Design the tube in which the piston of a small air cylinder slides, 100,000 a year. Two aluminium covers stand with their blocks 45 mm apart. From each block a 5 mm spigot, 10.04 mm across, enters the tube with a light press. An 8 x 1 O-ring sits on it, 2.6 to 4.0 mm from the block, in a groove 8.5 mm across. Nearer the block, from 2.2 to 1.5 mm, the spigot narrows at 45° to 8.5 mm, under a lip that can be folded down; the tube must hold there for good. The seals suit a 10 mm bore and run at up to 800 mm/s. A magnet inside must trip switches strapped outside. Proof pressure is 1.2 MPa, the rear cover takes blows of about 270 N, and the air may be damp.

Drawn 304 tube, 11 mm outside and honed to 10 mm, resists damp air, lets the magnet's field through and bends cold without cracking. With a 0.5 mm wall the hoop stress at proof is 1.2 x 10 / (2 x 0.5) = 12 MPa.

Both ends are rolled 0.9 mm inward at 45° onto the spigots' cones. To pull off, an end of about 0.5 mm² in section would have to yield all round: 2π x 0.5 x 205 = 640 N, against a blow of 270 N.

Before rolling, each mouth has a 30° lead-in that opens it to 10.6 mm. The stretched O-ring measures about 10.45 mm, so it enters the slope without being shaved. The lead-in lies wholly in the part that is turned in, so the seal rests on honed bore.

CAD program (CadQuery, mm):

```python
"""Barrel. Origin on the face of the front block; both ends as rolled, with the lead-in of each mouth turned in."""

from math import radians, sin, tan
import cadquery as cq

BORE = 10
STROKE = 20
LENGTH = 74 + STROKE
SHOULDER_AT = 28
FRONT_BLOCK = 11.5
REAR_BLOCK = 9.5
BARREL_D = 11
WALL = (BARREL_D - BORE) / 2
SEAM_AT, SEAM_DEPTH = 1.8, 0.2
TUCK = 0.9  # the tube's end goes in at 45 degrees under the lip
MOUTH_LEAD, MOUTH_ANGLE = 0.3, 30  # radial size and slope of the tube's lead-in, which takes the stretched O-ring
FRONT_JOINT_AT = SHOULDER_AT + FRONT_BLOCK
REAR_JOINT_AT = LENGTH - REAR_BLOCK
GAP = REAR_JOINT_AT - FRONT_JOINT_AT
TUCK_STEP = WALL * sin(radians(45))
BEND_AT = SEAM_AT + SEAM_DEPTH
BEND_INSIDE_AT = BEND_AT + WALL * tan(radians(22.5))
TUBE_END_AT = BEND_AT - TUCK
MOUTH_LENGTH = MOUTH_LEAD / tan(radians(MOUTH_ANGLE))


def shifted(points, by, way=1):
    """An outline set at z = by, running along +Z or, with way -1, along -Z."""
    return [(r, by + way * z) for r, z in points]


def tube_end():
    """The rolled end of the barrel as (radius, distance from the block): outside of the bend, both corners of its edge, inside of the bend."""
    r = BARREL_D / 2
    return [(r, BEND_AT), (r - TUCK, TUBE_END_AT), (r - TUCK - TUCK_STEP, TUBE_END_AT + TUCK_STEP), (BORE / 2, BEND_INSIDE_AT)]


bend, edge, (r, z), bend_inside = tube_end()
across, along = (size * sin(radians(45)) for size in (MOUTH_LEAD, MOUTH_LENGTH))
front = [bend, edge, (r + across, z - across), (r + along, z + along), bend_inside]
rear = shifted(reversed(front), GAP, -1)
barrel = (
    cq.Workplane("XZ")
    .polyline(front + rear)
    .close()
    .revolve(360, (0, 0), (0, 1))
    .edges(cq.selectors.RadiusNthSelector(-1))  # outside of both bends
    .fillet(WALL)
)

result = barrel
```
